Fixed half of a drone's front arm hinge, this piece hangs the arm under a plastic deck 2.4 mm thick and snaps it open or folded, 112° apart. Measured down from the deck's underside on the hinge's axis, the arm's 6.5 mm bore starts at 0.3 mm, a hollow 3.01 mm pin pressed into this piece steadies the arm again at 13.8 mm, and a sprung cam with a matching face pushes up with 22 N at both ends of travel and 46 N when pushed down 1.41 mm; the pin's retaining ring bears 3.71 mm above the datum. A knock of 10 N at the motor, 67.5 mm out, must not tear it loose, there is room for 5.6 mm inboard of the axis, 3.8 mm outboard and 9 mm fore and aft, and 120,000 are needed a year.

The knock brings 675 N mm into a plastic deck, so I spread it with a 1 mm flange, 13.4 mm long, let into the deck's underside. Two M1.6 screws from above hold it. Levered over the flange's inner edge, 3.6 mm away, they share 188 N; even one alone would see only 148 MPa. Their heads seat on steel sleeves that end flush with the deck's top, so creep in the plastic doesn't slacken them.

A 6.4 mm journal runs in the arm's bore and takes the bending there. Below it is the cam face: two lobes, 1.9 mm high, with 70° ramps and 4° crests. From mid-travel to a stop the cams slide down 52° of ramp, so 18° are left to keep pressing the arm home.

A 4.8 mm barrel rises to the ring. Helical ramps, sleeves and flange in one small piece suit metal injection moulding in 420 stainless. Only the 3 mm bore is ground and the sleeves tapped.

The part in CadQuery (millimetres):

```python
"""Front anchor, drawn upside down: z = 0 is the deck's underside on the hinge's axis, z points down into the arm and x outboard."""

import math
import cadquery as cq

UPPER_DECK = 44.3
DECK = 1.2
LEDGE = UPPER_DECK - DECK
M_D = 1.6
CAM_D = 6.2
CAM_BASE = 2
CAM_CREST = 4
CAM_LIFT, CAM_RAMP = 1.9, 70  # the crests meet at mid-travel; at each stop 18 degrees of ramp are still in hand
JOURNAL_D = 6.4
JOURNAL_L = 1.3
SPRING_FITTED = 7.6
SOCKET_FLOOR = 1
PIN_D = 3
PIN_GRIP = 18
ANCHOR_FLANGE, ANCHOR_T = [(3.3, -2.4), (3.3, 2.4), (0, 6.7), (-3.6, 6.7), (-5.3, 2), (-5.3, -2), (-3.6, -6.7), (0, -6.7)], 1
ANCHOR_CORNER_R = 2
ANCHOR_D = 4.8
ANCHOR_SLEEVE = 2.8
ANCHOR_SCREWS = [(-1.7, 4.9), (-1.7, -4.9)]
FRONT_FOLD = 112


def polar(radius, degrees):
    return radius * math.cos(math.radians(degrees)), radius * math.sin(math.radians(degrees))


def cam_travel():
    """How far the sliding cam rises from either stop to mid-travel."""
    return CAM_LIFT * (FRONT_FOLD / 2 - CAM_CREST) / CAM_RAMP


def ring_height():
    """Along the hinge: the sliding cam's back, the pin's head and the ring."""
    cam = JOURNAL_L + 2 * CAM_LIFT - cam_travel() + CAM_BASE
    head = cam + SPRING_FITTED + SOCKET_FLOOR
    return head - PIN_GRIP


def valley(inner, outer):
    """Two helical ramps and the flat between them, around the x axis; z = 0 is that flat."""
    steps = 8
    flat, top = 90 - CAM_CREST / 2 - CAM_RAMP, CAM_LIFT + 1
    body = cq.Workplane("XY").polyline([(0, 0), polar(outer, -flat), polar(outer, flat)]).close().extrude(top)
    for way in (1, -1):
        sections = []
        for k in range(steps + 1):
            angle, height = way * (flat + CAM_RAMP * k / steps), CAM_LIFT * k / steps
            corners = [(inner, height), (outer, height), (outer, top), (inner, top)]
            sections.append(cq.Wire.makePolygon([cq.Vector(*polar(r, angle), z) for r, z in corners], close=True))
        body = body.union(cq.Workplane(obj=cq.Solid.makeLoft(sections)))
    return body


def cam_face():
    """Two lobes on a round base, their crests on the y axis."""
    cam = cq.Workplane("XY").circle(CAM_D / 2).circle(PIN_D / 2).extrude(JOURNAL_L + CAM_LIFT)
    cutter = valley(1, CAM_D).translate((0, 0, JOURNAL_L))
    return cam.cut(cutter).cut(cutter.rotate((0, 0, 0), (0, 0, 1), 180))


# The front anchor's flange, barrel and sleeves
flange = cq.Workplane("XY").polyline(ANCHOR_FLANGE).close().extrude(-ANCHOR_T).edges("|Z").fillet(ANCHOR_CORNER_R)
barrel = cq.Workplane("XY", origin=(0, 0, -ANCHOR_T)).circle(ANCHOR_D / 2).extrude(ring_height() + ANCHOR_T)
sleeves = (
    cq.Workplane("XY", origin=(0, 0, -ANCHOR_T))
    .pushPoints(ANCHOR_SCREWS)
    .circle(ANCHOR_SLEEVE / 2)
    .extrude(LEDGE - UPPER_DECK - DECK + ANCHOR_T)
)
journal = cq.Workplane("XY").circle(JOURNAL_D / 2).extrude(JOURNAL_L - 0.1)

# The front hinge's fixed cam. It holds the pin, carries the ring and is screwed to the deck.
anchor = (
    flange.union(barrel)
    .union(sleeves)
    .union(journal)
    .union(cam_face())
    .copyWorkplane(cq.Workplane("XY", origin=(0, 0, JOURNAL_L + CAM_LIFT)))
    .pushPoints([(0, 0)])
    .hole(PIN_D, PIN_GRIP)
    .pushPoints(ANCHOR_SCREWS)
    .hole(M_D, PIN_GRIP)
)

result = anchor
```
